Spent gas leaves a robotic fish through a one-way rubber flap in each cheek. This part holds the flap in the soft skin. Six are needed a year.

Datum: middle of the window, on the skin's outer face; z outward, y up, in mm.

- The skin is silicone, 2 thick, with a round 9.0 hole. Its inner face is flat from y −8 to 8; below that it steps outward by up to 0.9. Outside, the recess is about 11.5 high and reaches 7.5 forward.
- The flap is an umbrella valve, 9.5 across, with a 1.8 stem that grips a 1 mm thickness. It needs a smooth, flat seat and opens at 15 mbar.
- Pass 25 L/min of CO2 with a loss below the flap's own.
- Circuit boards stand 5.3 behind the skin's outer face, with their lower edges at y −12. A drop that gets past the flap must not reach them.
- It is fitted by hand from inside, with the flap already in it, and must stay put.

The skin is soft, so the flap needs a rigid rim of its own. I print it in resin, which gives a smooth face for the flap, and build it rim upward so that no support touches that face.

It works as a grommet. A 9.6 mm neck stretches the 9.0 mm hole, and the skin is held between a 10.6 mm square rim outside and the front of an 11.6 mm wide chute inside. The rim is pushed out through the hole.

The chute has a front wall of its own, 0.6 mm thick, so that its only mouth is at y −13, below the boards' edges. The skin alone would close it only down to y −8: below that it stands up to 0.9 mm off, and a drop could get out there, above the boards' lower edges. The wall spans 10 mm, which the resin bridges without a support inside the chute. A drop runs down inside the chute, and the gas comes up the same way. The chute's mouth is 10 × 1.4 mm, so 25 L/min moves at 30 m/s, a velocity head of 8 mbar. It loses half of that at the sharp mouth and all of it in the turn into the wider bore: about 12 mbar, below the flap's 15. The whole part ends 4.8 mm behind the skin's face, 0.5 mm clear of the boards.

Three 0.8 mm spokes carry a hub, 1 mm thick, for the stem.

CAD program (CadQuery, mm):

```python
"""Gill seat. A rigid grommet in the gill's window. Its rim is the flap's seat; behind it a chute takes the gas from below the boards, and leads any drop down there"""

import cadquery as cq

GILL_WALL = 2
SEAT_RIM, SEAT_RIM_R = (10.6, 0.7), 1.5  # the square frame of each gill's window
SEAT_NECK = 9.6
SEAT_BORE = 7.4
SEAT_HUB = (3.6, 1)
CHUTE_WIDE, CHUTE_GAP, CHUTE_WALL, CHUTE_Z = 11.6, 1.4, 0.8, (-13, 6)
CHUTE_FRONT = 0.6  # the chute's own front wall, since the skin stands off it below y -8
FLAP_STEM = 1.8

(rim, rim_high), (hub, hub_thick), back = SEAT_RIM, SEAT_HUB, -GILL_WALL - CHUTE_FRONT - CHUTE_GAP

chute = (
    cq.Workplane("XY", origin=(0, CHUTE_Z[0], back - CHUTE_WALL))
    .box(CHUTE_WIDE, CHUTE_Z[1] - CHUTE_Z[0], CHUTE_FRONT + CHUTE_GAP + CHUTE_WALL, centered=(True, False, False))
    .edges("|Z")
    .fillet(1)
)
channel = cq.Workplane("XY", origin=(0, CHUTE_Z[0], back)).box(
    CHUTE_WIDE - 2 * CHUTE_WALL, -CHUTE_Z[0], CHUTE_GAP, centered=(True, False, False)
)
neck = cq.Workplane("XY").circle(SEAT_NECK / 2).extrude(-GILL_WALL)
frame = (
    cq.Workplane("XY")
    .rect(rim, rim)
    .extrude(rim_high)
    .edges("|Z")
    .fillet(SEAT_RIM_R)
    .faces(">Z")
    .edges()
    .chamfer(0.4)
)
bore = cq.Workplane("XY", origin=(0, 0, rim_high)).circle(SEAT_BORE / 2).extrude(back - rim_high)

# three spokes carry the hub for the flap's stem
spoke = SEAT_BORE / 2 + 0.3
spokes = (
    cq.Sketch()
    .circle(hub / 2)
    .parray(spoke / 2, 90, 360, 3)
    .rect(spoke, CHUTE_WALL)
    .reset()
    .circle(FLAP_STEM / 2, mode="s")
    .clean()
)
spider = cq.Workplane("XY", origin=(0, 0, rim_high)).placeSketch(spokes).extrude(-hub_thick)

result = chute.cut(channel).union(neck).union(frame).cut(bore).union(spider)
```
